Two motor leads, 11 and 8 mm thick, run along the steel deck of a welding cell from a column to the rear edge of the base, and need a guard against boots and dragged tools. They leave the column's back face 70 mm above the deck, 20 mm to either side of the column's middle, through glands that stick out 27 mm. Measured from that face, the deck starts at 110 mm and ends at 988, and the base ends at 1,000. The deck reaches 163 mm to one side of the column's middle and 182 to the other. The leads must go in and out without their plugs being taken off. There is spatter and dust; 60 are needed a year.

The leads have to be laid in from above, so I make an open channel and not a tube. It is laser cut from 2 mm S235 and bent twice, with an inside radius of 2 mm. It is welded to the deck, which saves screws that would work loose under boots, and then painted.

The channel is 90 mm wide outside and 86 inside. Both leads lie side by side on the floor, 40 mm apart as they leave their glands, with no need to cross. Sides 36 mm high stand well above the thicker lead. But alone the channel doesn't keep boots off: a heel is about 80 mm wide, fits between the sides and comes down on the leads, and spatter falls on them too. So it takes a lid that comes off, a piece of its own, which I ask of the lid's designer: 3 mm S235 over the full 878 mm, 92 mm wide inside, with lips that reach 20 mm down outside the sides. Under 1,000 N from a heel 80 mm square it bends with about 100 MPa, and S235 yields at 235.

An M4 x 8 screw near each end holds the lid, through a 5.5 mm hole in one lip into a thread in the channel's side. Both threads are in the side that has more deck beside it, 30 mm from the ends and 25 mm above the deck, so the screws' tips stay 10 mm above the thicker lead. They are plugged while the channel is painted.

It starts 122 mm behind the column, so that the leads can bend down freely from their glands, and runs 878 mm to the very edge of the base. Bent down with a radius of 80 mm, over seven times its thickness, the thicker lead passes 16 mm under the lid's front edge. The leads rub along rims and ends when they are laid in, so those edges are broken by 0.3 mm.

CAD program (CadQuery, mm):

```python
"""Cable trough. The column's back face is at x = -140, and -x points to the rear edge of the base; z = 0 is the top of the deck.
y = 0 is the trough's own middle, which lies 3 mm from the column's middle, toward the deck's nearer side."""

import cadquery as cq

EDGE_BREAK = 0.3  # on cut edges that a hand meets

BASE_REAR = -1140
DECK_FRONT = -250
TROUGH_WIDE, TROUGH_HIGH, TROUGH_T = 90, 36, 2
TROUGH_X = (BASE_REAR, DECK_FRONT - 12)
LID_THREADS_D, LID_THREADS_Z, LID_THREADS_INSET = 4, 25, 30  # M4, for the lid's screws; inset: from each end


def bent_trough():
    length = TROUGH_X[1] - TROUGH_X[0]
    inside = (
        cq.Workplane("XY", origin=(TROUGH_X[0], 0, TROUGH_T))
        .box(length, TROUGH_WIDE - 2 * TROUGH_T, TROUGH_HIGH, centered=(False, True, False))
        .edges("|X and <Z")
        .fillet(TROUGH_T)
    )
    return (
        cq.Workplane("XY", origin=(TROUGH_X[0], 0, 0))
        .box(length, TROUGH_WIDE, TROUGH_HIGH, centered=(False, True, False))
        .edges("|X and <Z")
        .fillet(2 * TROUGH_T)
        .cut(inside)
    )


trough = bent_trough().faces("|X or >Z").edges().chamfer(EDGE_BREAK)

# the lid's threads, in the side that has more deck beside it
threads = (
    cq.Workplane("XZ", origin=(0, -TROUGH_WIDE / 2, 0))
    .pushPoints([(x, LID_THREADS_Z) for x in (TROUGH_X[0] + LID_THREADS_INSET, TROUGH_X[1] - LID_THREADS_INSET)])
    .circle(LID_THREADS_D / 2)
    .extrude(1.5 * TROUGH_T, both=True)
)

result = trough.cut(threads)
```
